We need the output gear and shaft of a hydraulic fan motor, 4,000 a year. Measure along the shaft from the middle of the teeth.

It meshes 1:1 with a gear of 10 teeth, module 3, 20°, profile shift 0.42 and 24 mm width, 32 mm away, in a 38 mm bore. Bushes of 18 mm bore lie from 12.3 to 32.3 on both sides. A rubber lip for an 18 mm shaft runs at 38. A loose sleeve, 16.5 mm bore and 8.8 long, must be clamped by the fan's hub against a stop at 45.6. The hub has a 15.875 mm bore and a 4 mm key, and is held by an M6 screw; the shaft ends at 78.1.

Peak loads at 250 bar: 58 N m, and 23 kN sideways on the teeth, shared by the bushes. The fan adds 300 N radially and 200 N outward. It runs in filtered oil at up to 3,000 rpm.

Teeth, bearings and lip all need a hard surface over a tough core, so I turn gear and shaft in one piece from 16MnCr5, hob the teeth, case harden and grind.

The tips are 37.94 mm across, 0.03 mm from the bore's wall. The journals are 17.95 mm, below the 25 mm root circle, so the hob can run out. At each gear face a 17.4 mm undercut with a 0.75 mm radius frees the grinding wheel. Bending is greatest there: 11.4 kN acting 10.35 mm away gives about 230 MPa at peak.

Beyond the front journal the shaft only steps down, so seal and sleeve slide on from the end. The sleeve stops on a shoulder where 17.45 drops to 16.47 mm. The keyway is 2.25 mm deep and open at the tip, so the hub can slide on with its key. The tip's centre hole is tapped M6, 18 mm deep.

CAD program (CadQuery, mm):

```python
"""Drive gear. Z runs along the shaft toward its tip, and the middle of the teeth lies at z = -32.6."""

import cadquery as cq
from math import acos, atan, cos, degrees, pi, radians, sin, sqrt, tan

MODULE, TEETH, SHIFT, PRESSURE_ANGLE, THINNING = 3, 10, 0.42, 20, 0.1
ROOT_FILLET, ROOT_LAND = 1.3, 3
GEAR_W = 24
BORE_D = 38
TIP_D = BORE_D - 0.06  # the tips bed into the outlet side of the bores when the motor is run in
BUSH_ID = 18
JOURNAL_D, JOURNAL_L, JOURNAL_CHAMFER = BUSH_ID - 0.05, 20, 0.8
UNDERCUT_D, UNDERCUT_W, UNDERCUT_R = 17.4, 1.5, 0.75
POCKET_DEPTH = 65.2
GEAR_Z = -POCKET_DEPTH / 2
POINT_ANGLE = 140
FACE_Z = 14
SHAFT_D, TIP_Z, TIP_CHAMFER = 15.875, FACE_Z + 31.5, 1.2
KEY_W, KEY_DEPTH, KEY_L, KEY_ROOT_R = 4, 2.25, 22.3, 0.1
SLEEVE_ID = 16.5
SLEEVE_Z = 13
SLEEVE_L = 8.8
SLEEVE_SEAT_D = SLEEVE_ID - 0.03
TIP_THREAD_D, TIP_PITCH, TIP_TAP_DEPTH, TIP_DRILL_DEPTH, TIP_CENTRE_D = 6, 1, 18, 21, 9.6  # DIN 332-D M6, for the screw that holds the hub
CENTRE_HOLE_D = 3.5
CENTRE_HOLE_L = CENTRE_HOLE_D / 2 / tan(radians(30))


def polar(r, angle, x=0, y=0):
    return (x + r * cos(radians(angle)), y + r * sin(radians(angle)))


def point_length(d, angle=POINT_ANGLE):
    return d / 2 / tan(radians(angle / 2))


def turned(outline):
    """A solid of revolution about Z from (diameter, z) corners."""
    return cq.Workplane("XZ").polyline([(d / 2, z) for d, z in outline]).close().revolve(360, (0, 0, 0), (0, 1, 0))


def gear_section(plane):
    """Involute teeth, the first pointing along X."""
    alpha, pitch_r = radians(PRESSURE_ANGLE), MODULE * TEETH / 2
    base_r, root_r = pitch_r * cos(alpha), pitch_r - (1.25 - SHIFT) * MODULE
    half = (MODULE * (pi / 2 + 2 * SHIFT * tan(alpha)) - THINNING) / (2 * pitch_r) + tan(alpha) - alpha
    first, last = tan(alpha) - (1 - SHIFT) * MODULE / sin(alpha) / base_r, tan(acos(2 * base_r / TIP_D))
    rolls = [first + (last - first) * k / 5 for k in range(6)]
    flank = [(base_r * sqrt(1 + t**2), degrees(half - t + atan(t))) for t in rolls]
    step = 360 / TEETH
    section = plane.moveTo(*polar(flank[0][0], -flank[0][1]))
    for at in [k * step for k in range(TEETH)]:
        rising = [polar(r, at - a) for r, a in flank]
        falling = [polar(r, at + a) for r, a in reversed(flank)]
        root = [polar(root_r, at + (step + land) / 2) for land in (-ROOT_LAND, 0, ROOT_LAND)]
        section = (
            section.spline(rising[1:], includeCurrent=True)
            .radiusArc(falling[0], -TIP_D / 2)
            .spline(falling[1:], includeCurrent=True)
            .radiusArc(root[0], ROOT_FILLET)
            .threePointArc(root[1], root[2])
            .radiusArc(polar(flank[0][0], at + step - flank[0][1]), ROOT_FILLET)
        )
    return section.close()


def journal(face, way):
    """A journal's outline from the gear face outward: grinding undercut, bearing length, chamfer, centre hole."""
    outline = [(UNDERCUT_D, 0), (UNDERCUT_D, UNDERCUT_R + 0.2), (JOURNAL_D, UNDERCUT_W), (JOURNAL_D, JOURNAL_L - JOURNAL_CHAMFER),
               (JOURNAL_D - 2 * JOURNAL_CHAMFER, JOURNAL_L), (CENTRE_HOLE_D, JOURNAL_L), (0, JOURNAL_L - CENTRE_HOLE_L)]
    return [(d, face + way * z) for d, z in outline]


def journal_roots(gear, middle):
    return gear.edges("%CIRCLE").filter(
        lambda e: abs(e.radius() - UNDERCUT_D / 2) < 0.01 and abs(e.Center().z - middle) < GEAR_W / 2 + 0.01
    )


def shaft_end():
    """The outline from the seal's lead-in to the tip, and on into the tapped centre hole. The hub clamps the sleeve on its shoulder."""
    top, core = SLEEVE_Z + SLEEVE_L - 0.5, TIP_THREAD_D - TIP_PITCH
    hole = [(TIP_CENTRE_D, 0), (TIP_THREAD_D, point_length(TIP_CENTRE_D - TIP_THREAD_D, 60)), (TIP_THREAD_D, TIP_TAP_DEPTH), (core, TIP_TAP_DEPTH),
            (core, TIP_DRILL_DEPTH), (0, TIP_DRILL_DEPTH + point_length(core))]
    return [(JOURNAL_D, SLEEVE_Z - 0.8), (JOURNAL_D - 0.5, SLEEVE_Z), (SLEEVE_SEAT_D, SLEEVE_Z), (SLEEVE_SEAT_D, top - 0.8), (SHAFT_D, top),
            (SHAFT_D, TIP_Z - TIP_CHAMFER), (SHAFT_D - 2 * TIP_CHAMFER, TIP_Z), *[(d, TIP_Z - depth) for d, depth in hole]]


gear = gear_section(cq.Workplane("XY", origin=(0, 0, GEAR_Z))).extrude(GEAR_W / 2, both=True)
gear = gear.union(turned(journal(GEAR_Z - GEAR_W / 2, -1)[::-1] + journal(GEAR_Z + GEAR_W / 2, 1)[:3] + shaft_end()))
gear = journal_roots(gear, GEAR_Z).fillet(UNDERCUT_R)

keyway = (
    cq.Workplane("YZ", origin=(KEY_DEPTH - SHAFT_D / 2, 0, TIP_Z))
    .slot2D(2 * KEY_L, KEY_W, 90)
    .extrude(-KEY_DEPTH)
    .edges(">X")
    .fillet(KEY_ROOT_R)
)

result = gear.cut(keyway)
```
